Design the bracket on which a robot's head nods, 15° down to 25° up. The datum is the tilt axis, midway across.

- Neck: flat top 15 below, 49 x 17, with a spigot 20.4 x 9.4 x 2 round an 18 x 7 lead opening, both 1 mm forward. M4 screws come up at x ±17 on the same line.
- Axis: a 4 mm pin in two flanged bushes, 5.5 outside. The head's ears are at 25.4 right and 29 left; an angle sensor 11.2 wide sits in the left gap, with a 2 mm locating hole 11 above the axis.
- Motor: 12 x 10 face, 4 mm boss, two M1.6 screws 9 apart, shaft 28 above the axis and pointing right.
- Head floor: a slot 50.6 wide that must look closed at every angle.
- A balance spring begins at the left, 11.5 back and 14 up; its hook reaches down into an eye 11 up.
- Two leads need tying down in front.

Stop the head 2° past its range. Upward, a rib 31 from the axis arrives with 175 N, on a lever of 27. A 50 N push also pulls each neck screw with 320 N. 2,000 a year.

The slot looks closed at every angle if what fills it is round about the axis. So the body is a trough of 17 mm radius and 49 wide, with 0.8 free on each side. Its 3.3 mm cheeks hold the bushes, and the right one rises into a 2.8 mm tower for the motor, thinned to 1.5 at the seat.

PC-ABS is tough enough for the stops, and moulding forms them in place. Two horns in front, 2.9 thick and some 13 deep at the root, share the 175 N. On a lever of 10 mm to the root that makes about 11 MPa. A ledge behind stops the head downward.

The neck screws need metal threads, since units get opened. Bosses 10.8 across take M4 heat-set inserts 8 long: 320 N over their wall is 2.3 MPa. Pull-out still needs a test.

Pads beside the left bore locate the sensor and keep the ear off it, and a peg above them enters its hole. The peg is 1.9 mm across, 0.1 less than the hole: at 2 it would have nothing free, and the sensor might not slip on. A small tongue with two notches in front takes the leads' tie.

The part in CadQuery (millimetres):

```python
"""Knuckle."""

import math
import cadquery as cq

WALL = 2
THIN = 2
NECK_TOP, NECK_LID = 165.5, 3
DRAFT = 1
CORNER_R = WALL / 2
MOTOR_BOSS = 4
MOTOR_SCREWS = 9
MOTOR_SEAT = 1.5
PIVOT_Y, PIVOT_Z = 16.5, 180.5
BARREL_R, BARREL_X, BARREL_RIM, CHEEK_T, CHEEK_TOP = 17, 24.5, 7.4, 3.3, 14
BARREL_FOOT, CHEEK = NECK_TOP - PIVOT_Z, (-9, 14.4)  # front and back of a cheek's top
WAY, WAY_Y = (18, 7), 15.5  # the cable way through the neck
KNUCKLE_SCREW_X = 17
INSERT_HOLE, INSERT_L, INSERT_BOSS = 5.7, 8, 10.8  # for heat-set inserts M4, whose knurl is 6.3 across
LEADS_W = 4.2
TIE_W = 2.5
TONGUE_X, TONGUE_Y = 4, -21  # where they are tied to the knuckle
TILT_MODULE = 0.8
TILT_TEETH = 56
TILT_PINION_TEETH = 14
TILT_CENTRES = TILT_MODULE * (TILT_TEETH + TILT_PINION_TEETH) / 2
TOWER_T, TOWER_TOP, MOTOR_BAY = 2.8, TILT_CENTRES + 5.5, (12.3, 10.4)
BUSH_BORE = 5.42
HORN, HORN_T = ((-8, CHEEK_TOP), (-34, 9), (-34, 6.9), (-28, 2.1), (-15, -1.5), (-8, 7)), 2.9  # the upper stop
SENSOR_X = -25.4
SENSOR_PEG = 11
SENSOR_W = 11.2
PAD_X, PAD = -28.85, (2, 7)  # thrust pads on both sides of the sensor
SPRING_EYE = (11.5, 11)


def tan(degrees):
    return math.tan(math.radians(degrees))


def post(d, height, draft=DRAFT):
    """A boss or core pin that stands on z = 0 and is d across at its tip."""
    return cq.Solid.makeCone(d / 2 + height * tan(draft), d / 2, height)


def pilot(d, depth):
    """A drafted hole that is d across at z = 0 and goes up from there."""
    return cq.Solid.makeCone(d / 2, d / 2 - depth * tan(0.6), depth)


def barrel(radius, foot, rim):
    """A trough about x: round below the axis, drafted above it, flat at its foot."""
    half = math.sqrt(radius**2 - foot**2)
    middle = math.asin(foot / radius) / 2
    y, z = radius * math.cos(middle), radius * math.sin(middle)
    return (
        cq.Workplane("YZ")
        .moveTo(-half, foot)
        .lineTo(half, foot)
        .threePointArc((y, z), (radius, 0))
        .lineTo(radius + rim * tan(0.6), rim)
        .lineTo(-radius - rim * tan(0.6), rim)
        .lineTo(-radius, 0)
        .threePointArc((-y, z), (-half, foot))
        .close()
        .extrude(BARREL_X, both=True)
    )


inner, way = BARREL_X - CHEEK_T, WAY_Y - PIVOT_Y

cheeks = (
    cq.Workplane("YZ")
    .polyline([(-14.7, BARREL_RIM), (14.7, BARREL_RIM), (CHEEK[1], CHEEK_TOP), (CHEEK[0], CHEEK_TOP)])
    .close()
    .extrude(BARREL_X, both=True)
)
room = (
    barrel(BARREL_R - WALL, BARREL_FOOT + NECK_LID, CHEEK_TOP + 1)
    .intersect(
        cq.Workplane("XZ")
        .polyline([(0.25 - inner, -16), (inner - 0.25, -16), (inner + 0.25, 16), (-0.25 - inner, 16)])
        .close()
        .extrude(20, both=True)
    )
    .edges()
    .filter(lambda e: abs(e.Center().x) > inner - 1 and e.Center().z < CHEEK_TOP)
    .fillet(CORNER_R)
)
knuckle = barrel(BARREL_R, BARREL_FOOT, BARREL_RIM).union(cheeks).cut(room)

# the right cheek rises to the seat of the N20
tower = (
    cq.Workplane("YZ", origin=(BARREL_X, 0, 0))
    .polyline([(CHEEK[0], CHEEK_TOP), (CHEEK[1], CHEEK_TOP), (8.4, TOWER_TOP), (-8.4, TOWER_TOP)])
    .close()
    .extrude(-TOWER_T)
)
motor_bay = (
    cq.Workplane("YZ", origin=(BARREL_X - MOTOR_SEAT, 0, 0))
    .center(0, TILT_CENTRES + MOTOR_BAY[1] / 2)
    .rect(MOTOR_BAY[0], 2 * MOTOR_BAY[1])
    .extrude(-TOWER_T)
)
knuckle = knuckle.union(tower).cut(motor_bay)

# these pads locate the angle sensor, and keep the frame's ear off it
pad_y = (SENSOR_W + 0.2 + PAD[0]) / 2
pads = (
    cq.Workplane("ZY", origin=(-BARREL_X, 0, 0))
    .pushPoints([(PAD[1] / 2 - 1, -pad_y), (PAD[1] / 2 - 1, pad_y)])
    .rect(PAD[1], PAD[0])
    .extrude(-PAD_X - BARREL_X, taper=DRAFT)
)
knuckle = knuckle.union(pads)

# stops: the head's floor meets the ledge behind, and its rib the horns in front
ledge = cq.Workplane(origin=(0, BARREL_R + 0.5, BARREL_RIM - THIN)).box(14, 4, THIN, centered=(True, True, False))
waist = BARREL_X - HORN_T
horns = (
    cq.Workplane("YZ")
    .polyline(HORN)
    .close()
    .extrude(BARREL_X, both=True)
    .cut(
        cq.Workplane("XZ")
        .polyline([
            (waist + 0.3, -8), (waist, BARREL_RIM), (waist + 0.2, 18),
            (-waist - 0.2, 18), (-waist, BARREL_RIM), (-waist - 0.3, -8),
        ])
        .close()
        .extrude(40, both=True)
    )
)
knuckle = knuckle.union(ledge).union(horns)

# the inserts go in from below, and bear on the neck
for x in (-KNUCKLE_SCREW_X, KNUCKLE_SCREW_X):
    boss = post(INSERT_BOSS, INSERT_L + 1 - NECK_LID).moved(cq.Location((x, way, BARREL_FOOT + NECK_LID)))
    hole = pilot(INSERT_HOLE, INSERT_L + 1).moved(cq.Location((x, way, BARREL_FOOT)))
    knuckle = knuckle.union(cq.Workplane(obj=boss)).cut(cq.Workplane(obj=hole))

# the head's leads are tied down on its waist, and leave it forward, away from the motor
tie_slots = (
    cq.Workplane(origin=(TONGUE_X, TONGUE_Y, BARREL_RIM))
    .pushPoints([(-(LEADS_W + 4) / 2, 0), ((LEADS_W + 4) / 2, 0)])
    .rect(4, TIE_W + 1.2)
    .extrude(-THIN)
    .edges("|Z")
    .fillet(0.5)
)
tongue = (
    cq.Workplane(origin=(TONGUE_X, TONGUE_Y, BARREL_RIM))
    .rect(LEADS_W + 4.4, 2 * (-TONGUE_Y - BARREL_R + 0.5))
    .extrude(-THIN)
    .edges("|Z and <Y")
    .fillet(1)
    .cut(tie_slots)
)
knuckle = knuckle.union(tongue)

cable_way = (
    cq.Workplane(origin=(0, way, BARREL_FOOT))
    .rect(WAY[0] + 2.7, WAY[1] + 2.7)
    .extrude(NECK_LID + 0.6)
    .edges("|Z")
    .fillet(3.3)
)
knuckle = knuckle.cut(cable_way)

bore = cq.Workplane("YZ").circle(BUSH_BORE / 2).extrude(BARREL_X, both=True)
motor_boss = cq.Workplane("YZ").center(0, TILT_CENTRES).circle((MOTOR_BOSS + 0.1) / 2).extrude(BARREL_X)
motor_screws = (
    cq.Workplane("YZ")
    .pushPoints([(-MOTOR_SCREWS / 2, TILT_CENTRES), (MOTOR_SCREWS / 2, TILT_CENTRES)])
    .circle(1.8 / 2)
    .extrude(BARREL_X)
)
spring_eye = cq.Workplane("YZ").center(*SPRING_EYE).circle(2 / 2).extrude(-BARREL_X)
sensor_peg = (
    cq.Workplane("YZ", origin=(SENSOR_X - 2, 0, 0))
    .center(0, SENSOR_PEG)
    .circle(1.9 / 2)  # 0.1 free in the sensor's hole
    .extrude(-BARREL_X - SENSOR_X + 2)
)
knuckle = knuckle.cut(bore).cut(motor_boss).cut(motor_screws).cut(spring_eye).union(sensor_peg)

knuckle = (
    knuckle.edges("%CIRCLE")
    .filter(lambda e: abs(e.radius() - BUSH_BORE / 2) < 0.01 and abs(e.Center().x) > BARREL_X - 0.01)
    .chamfer(0.3)
)

result = knuckle
```
